Slide of an escapement that lets one M3 x 8 pan head screw at a time out of a queue and drops it into a feed hose.

- Datum: the middle of the gate, on the face where the queue arrives along -y. Screws hang by their 5.6 mm heads, 9 mm above the floor.
- Way: 12.1 mm wide and 9 mm high, along x, its middle at y = -10 mm.
- Drop hole: x = 0, y = -9.1 mm. A channel above keeps the head at x = 0.
- Stop: a fixed 4 mm pin at x = -19, y = -10 mm must end the 10 mm stroke both ways.
- Drive: an M4 rod from the -x side, at mid height, with 47 N at 100 mm/s.
- Life: 1.2 million strokes a year, without oil.
- 60 a year.

Over a million dry strokes a year against steel screws call for a hard surface. The slide is milled from O1 tool steel, hardened, and ground to 12 x 8.9 mm, which leaves 0.1 mm of play in width and in height.

A notch 3.4 mm wide takes one shank, while the top carries the head. On the stroke, the wedge beside the notch enters between that shank and the next. A slot slanting at 22 degrees leads the screw away from the queue. After 6.5 mm the screw is over the drop hole; at 10 mm a 7 mm keyhole arrives there, and the 5.6 mm head falls through.

A slot 14 mm long round the 4 mm pin gives exactly 10 mm of travel, so the cylinder's own ends don't set it. The rod screws into an M4 thread 11 mm deep. The body is 53 mm long.

The model, in build123d:

```python
"""Shuttle. Its notch takes one shank, and its top carries the head. On the stroke the wedge beside the notch goes between that shank and the next,
the slanting slot leads the screw away from the queue, and it falls through the keyhole. stock: left on the sliding faces for grinding."""

import math
from build123d import *

SHANK_SLOT = 3.4
SHUTTLE_X, SHUTTLE_W, SHUTTLE_H, SHUTTLE_Y = (-48, 5), 12, 8.9, -10
SHUTTLE_STROKE = 10
STOP_PIN_X = -19
STOP_SLOT = 4.4
NOTCH_DEPTH = 2.5
WEDGE_ANGLE = 22
KEYHOLE_D = 7
PITCH = {3: 0.5, 4: 0.7, 5: 0.8, 6: 1, 8: 1.25, 10: 1.5, 12: 1.75}
PX = (1, 0, 0)
NX = (-1, 0, 0)
UP = (0, 0, 1)
HANGING = (Align.CENTER, Align.CENTER, Align.MAX)


def tan(degrees):
    return math.tan(math.radians(degrees))


def facing(point, z, x=None):
    """A place at point whose z axis points along z."""
    x = x or (PX if abs(Vector(z).normalized().X) < 1e-6 else Vector(UP).cross(Vector(z)))
    return Plane(origin=point, x_dir=x, z_dir=z).location


def outline(corners):
    """A sketch through corners (x, y), or (x, y, radius) where they are rounded."""
    with BuildSketch() as sketch:
        Polygon(*[c[:2] for c in corners], align=None)
        for x, y, r in (c for c in corners if len(c) == 3):
            fillet(sketch.vertices().sort_by_distance((x, y, 0))[0], r)
    return sketch.sketch


def frame_of(x0, y0, x1, y1, r):
    return outline([(x0, y0, r), (x1, y0, r), (x1, y1, r), (x0, y1, r)])


def holes(points, out, d, depth):
    """Holes into the face that looks along out."""
    with Locations(*[facing(p, out) for p in points]):
        Cylinder(d / 2, depth, align=HANGING, mode=Mode.SUBTRACT)


def tapped(points, out, d, depth):
    """Blind threads; the tap drill goes three pitches deeper."""
    holes(points, out, d, depth)
    holes(points, out, d - PITCH[d], depth + 3 * PITCH[d])


SHUTTLE_FACE = SHUTTLE_Y + SHUTTLE_W / 2
WEDGE_L = SHUTTLE_STROKE - KEYHOLE_D / 2  # the screw is over the drop hole before the keyhole reaches it
DROP_Y = SHUTTLE_FACE - NOTCH_DEPTH - WEDGE_L * tan(WEDGE_ANGLE)


def stop_slot():
    """As long as the stroke and the 4 mm pin."""
    with BuildSketch() as slot:
        with Locations((STOP_PIN_X - SHUTTLE_STROKE / 2, SHUTTLE_Y)):
            SlotOverall(SHUTTLE_STROKE + 4, STOP_SLOT)
    return slot.sketch


stock = 0

(x0, x1), half = SHUTTLE_X, SHUTTLE_W / 2 + stock
notch, keyhole = Vector(0, SHUTTLE_FACE - NOTCH_DEPTH), Vector(-SHUTTLE_STROKE, DROP_Y)
with BuildPart() as shuttle:
    with BuildSketch(Plane.XY.offset(-stock)):
        add(frame_of(x0, SHUTTLE_Y - half, x1, SHUTTLE_Y + half, 1))
        SlotCenterPoint((0, SHUTTLE_FACE), notch, SHANK_SLOT, mode=Mode.SUBTRACT)
        SlotCenterPoint((notch + Vector(-WEDGE_L, DROP_Y)) / 2, notch, SHANK_SLOT, mode=Mode.SUBTRACT)
        with Locations(keyhole):
            Circle(KEYHOLE_D / 2, mode=Mode.SUBTRACT)
        add(stop_slot(), mode=Mode.SUBTRACT)
    extrude(amount=SHUTTLE_H + 2 * stock)
    tapped([(x0, SHUTTLE_Y, SHUTTLE_H / 2)], NX, 4, 11)

result = shuttle.part
```
